Two parallel plates carry the leg bearings on each side of a walking robot. I need the piece that holds them apart and square.

Take the inner plate's outboard face as zero. The outer plate's near face is at 61 mm. The plates are 3 and 4 mm thick, and both have 6 mm holes in line for this piece. Six pieces stand on each side, in pairs 31 mm above and below each shaft. Pulley flanges 51 mm in diameter turn on those shafts, so keep clear of them.

A hard, skidding footfall pushes the outer plate sideways to the piece's length with 320 N. Assume that only the nearest pair takes it, 160 N each. The plates must come off again for service. The space is closed and dry. We build ten robots a year, so 120 pieces.

The distance between the plates sets how well the bearings line up, so I turn the post from 6061 bar with two square shoulders 61 mm apart. A 2 mm spigot at each end, 0.02 mm under the 6 mm hole, places the plates without a jig and ends inside the thinner one.

The pulley flange leaves 31 - 25.5 = 5.5 mm of radius. An 8 mm post uses 4 and keeps 1.5 mm of air. As a plain cantilever it sees 160 N x 61 mm = 9.8 N m. On the tapped section's 47 mm³ that is 208 MPa, under the alloy's yield of about 240.

Both ends are tapped M4, 9 mm deep, so that either plate comes off by itself. The core holes run on to 28 mm from each end and leave 9 mm solid between them.

The model, in CadQuery:

```python
"""Frame post."""

import cadquery as cq

BOX_W = 66
INNER_T = 3
OUTER_W = 130
PLATE_W = BOX_W + INNER_T  # outboard face of the inner plate
POST_D = 8
POST_SPIGOT = 6
POST_SPIGOT_L = 2
POST_TAP = 9
POST_CORE = 28
FIT = 0.02  # comes off pilots and spigots

POST_L = OUTER_W - PLATE_W

r, pilot, tip = POST_D / 2, (POST_SPIGOT - FIT) / 2, POST_SPIGOT_L
half = [(pilot - 0.3, -tip), (pilot, 0.3 - tip), (pilot, 0), (r, 0)]
post = (
    cq.Workplane("XZ")
    .polyline([(0, -tip), *half, *[(x, POST_L - z) for x, z in reversed(half)], (0, POST_L + tip)])
    .close()
    .revolve(360, (0, 0, 0), (0, 1, 0))
)
for end in ("<Z", ">Z"):
    post = post.faces(end).workplane().cboreHole(3.3, 4, POST_TAP, depth=POST_CORE)

result = post
```
